The base of a drone dock is a welded steel frame. Two members span it, one under the battery store and one under the lift motor. One design should serve both places.

- Side beams: 40 mm high, inner faces at x = ±655 from the middle; flush above and below.
- Floor sheet, 2 mm, screwed on from below with M5 at x = 0 and ±520.
- Motor bracket on top of the rear member: M5 at x = ±82. The belt pulls it sideways with up to 250 N.
- Store posts, 40 mm square, on top of the front member at x = ±300; together they bring 340 N, centred 165 mm in front of them.
- Foot plates, 80 mm square and 8 mm thick, join the rear member's front face at both ends, and the side beams. A levelling foot in the middle of each carries about 910 N.
- Damp air, some condensation.
- 120 a year.

Both places ask for the same span and height, so a plain 40 x 40 x 2.5 mm steel tube, sawn to 1,310 mm, fits between the side beams and welds to them.

The store puts 170 N on each post, 355 mm from the beam's end. That is 60 N m, or about 14 MPa on a section modulus of 4,200 mm³. Its overhang twists each end with 28 N m, which adds only 4 MPa of shear in a closed tube. The belt's 250 N, shared by screws at ±82, gives 72 N m sideways and 17 MPa. Each foot's 910 N is shared by two welds, one on the side beam and one on the rear member. Half of it, 40 mm from the weld, is 18 N m. Spread over 80 mm of wall, above and below the plate, that bends the 2.5 mm with about 110 MPa, under half of mild steel's 235 MPa. A thicker wall would only add weight.

A 2.5 mm wall is too thin for a good M5 thread, so the holes are 7 mm and take rivet nuts: three below for the floor and two above for the motor bracket. The upper pair stays unused under the store, which costs less than keeping two kinds of beam apart. Holes are drilled after welding, so they lie true to the frame, and powder coat keeps rust off the outside. The inside stays bare, and the two unused rivet nuts under the store would leave it open to the damp air. So after coating, an M5 x 12 screw closes each, with sealant on its thread and under its head. The screws of the floor and the motor bracket fill the other rivet nuts.

CAD program (CadQuery, mm):

```python
"""Cross beam."""

import cadquery as cq

STUD_HOLE = 7
TUBE = 40
TUBE_WALL = 2.5
FRAME_X = 675
INNER_X = FRAME_X - TUBE / 2
FLOOR_SCREWS = (-520, 0, 520)
SADDLE_FOOT = 82
SPINE_WALL = 5
BOTH = (1, -1)


def tube(length, w=TUBE, h=TUBE, wall=TUBE_WALL):
    """Box tube along x about its middle, w along y and h along z."""
    bore = cq.Workplane().box(length, w - 2 * wall, h - 2 * wall).edges("|X").fillet(1)
    return cq.Workplane().box(length, w, h).edges("|X").fillet(wall + 1).cut(bore)


HALF_TUBE = TUBE / 2

# under the store, M5 x 12 screws with sealant close the upper two
upper_holes = (
    cq.Workplane("XY", origin=(0, 0, HALF_TUBE))
    .pushPoints([(s * SADDLE_FOOT, 0) for s in BOTH])
    .circle(STUD_HOLE / 2)
    .extrude(-SPINE_WALL)
)
floor_holes = (
    cq.Workplane("XY", origin=(0, 0, -HALF_TUBE))
    .pushPoints([(u, 0) for u in FLOOR_SCREWS])
    .circle(STUD_HOLE / 2)
    .extrude(SPINE_WALL)
)

beam = tube(2 * INNER_X).cut(upper_holes).cut(floor_holes)

result = beam
```
